A dozer's track frame is a welded box between rear sprocket and front idler. This piece is its outboard side. x runs forward from the sprocket axis, z up from the ground.

- Reaches from x 400 to x 2,390. It stands on a rail at z 319 and carries a roof at z 545 as far as x 1,990.
- A spring seat is welded across at x 974 to 1,012. In hard reverse it pushes aft with 157 kN, shared by two walls. Behind it a gusset is welded to the wall's inner face, at x 814 to 974 and z 502 to 514.
- Two bars, between which the idler's fork slides, are welded along its inner face from x 1,570 to the front end, at z 376 to 396 and 500 to 520.
- Fitters must reach, from outside, a bolt head at x 1,050, z 448, and a grease valve at x 1,792, z 448, which can move 45 mm aft.
- The idler shaft's end, at x 2,310, z 448, must be visible.
- A 4.8 mm cover takes M12 bolts at x 930, 1,265 and 2,010 (z 350, 510) and x 1,595 and 1,840 (z 405, 510). A guard takes two at x 440 (z 370, 480).
- Mud and stones. Ten a year, for left and right.

The wall is one flat plate, 15.9 mm S355, plasma cut. Being flat, it serves on either side.

Behind the spring seat it keeps its full height of 226 mm. At the two bolt holes there, half the reverse load gives 78.5 kN / ((226 - 24) × 15.9 mm²) = 24 MPa. Both service windows lie ahead of the seat, outside that path.

The rear window runs from x 1,070 to 1,560, so a socket and the withdrawn bolt have room ahead of the head. The front one, x 1,625 to 1,822, still shows the grease valve when it has moved 45 mm aft, and lies between the slide bars. The windows leave at least 56 mm of plate below and 60 mm above, and their corners are rounded to 15 mm. The 65 mm of plate between them takes a cover bolt.

A 120 × 28 mm slot shows the idler shaft. The twelve bolt holes are threaded in the wall itself, so no nuts are needed inside the closed box. Four of them, at z 510, have steel behind them, the seat's gusset at x 930 and a slide bar at x 1,595, 1,840 and 2,010, so the bolts must reach less than 15.9 mm into the wall. Ahead of x 2,050 the top edge is 20 mm lower.

The model, in FreeCAD:

```python
"""Outer wall."""

import FreeCAD as App
import Part
from FreeCAD import Vector

T16 = 15.88
T19 = 19.05


def grid(xs, ys):
    return [(x, y) for x in xs for y in ys]


LINK_RAIL = 52
LINK_FOOT = 42
SHOE_THICK = 16
GROUSER = 47
PIN_LINE = LINK_FOOT + SHOE_THICK + GROUSER
IDLER_Z = 448
ROLLER_R = 92
ROLLER_Z = PIN_LINE + LINK_RAIL + ROLLER_R
COLLAR_HIGH = 51
RAIL_LOW = ROLLER_Z + COLLAR_HIGH
WALL_LOW = RAIL_LOW + T19
WALL_HIGH = 545
WALL_REAR = 400
WALL_FRONT = 2390
ROOF_FRONT = 1990
COVER_SCREWS = grid((930, 1265, 2010), (350, 510)) + grid((1595, 1840), (405, 510))
GUARD_SCREWS = grid((440,), (370, 480))
SIGHT_SLOT = (2275, IDLER_Z - 3)  # shows how far the idler has been set forward
SEAT_X = 1050
WINDOW_HIGH, WINDOWS = 485, [(SEAT_X + 20, 1560, 375), (1625, 1822, 405)]  # rear, front and sill of the ways in to the bolts of the spring plate and to the grease valve


def outline(y, corners):
    """A polygon in the x-z plane at that y."""
    points = [Vector(x, y, z) for x, z in corners]
    return Part.Face(Part.makePolygon(points + points[:1]))


def oblong(x0, x1, z0, z1, r):
    """A cutter through the wall, with rounded corners."""
    box = Part.makeBox(x1 - x0, 2 * T16, z1 - z0, Vector(x0, -T16, z0))
    return box.makeFillet(r, [e for e in box.Edges if e.BoundBox.YLength > T16])


def slot(point, length, width):
    """A cutter through the wall, with round ends."""
    x, z = point
    r = width / 2
    a = length / 2 - r
    y = -T16
    wire = Part.Wire([
        Part.LineSegment(Vector(x - a, y, z - r), Vector(x + a, y, z - r)).toShape(),
        Part.Arc(Vector(x + a, y, z - r), Vector(x + a + r, y, z), Vector(x + a, y, z + r)).toShape(),
        Part.LineSegment(Vector(x + a, y, z + r), Vector(x - a, y, z + r)).toShape(),
        Part.Arc(Vector(x - a, y, z + r), Vector(x - a - r, y, z), Vector(x - a, y, z - r)).toShape(),
    ])
    return Part.Face(wire).extrude(Vector(0, 2 * T16, 0))


def drill(points, d):
    return [Part.makeCylinder(d / 2, 2 * T16, Vector(x, -T16, z), Vector(0, 1, 0)) for x, z in points]


def make_inner_wall():
    corners = [(WALL_REAR, WALL_LOW), (WALL_FRONT, WALL_LOW), (WALL_FRONT, WALL_HIGH - 20), (ROOF_FRONT + 60, WALL_HIGH - 20), (ROOF_FRONT, WALL_HIGH), (WALL_REAR, WALL_HIGH)]
    return outline(-T16 / 2, corners).extrude(Vector(0, T16, 0))


wall = make_inner_wall()
for rear, front, sill in WINDOWS:
    wall = wall.cut(oblong(rear, front, sill, WINDOW_HIGH, 15))
wall = wall.cut(slot(SIGHT_SLOT, 120, 28))
wall = wall.cut(drill(COVER_SCREWS + GUARD_SCREWS, 12))

result = wall
Part.show(result)
```
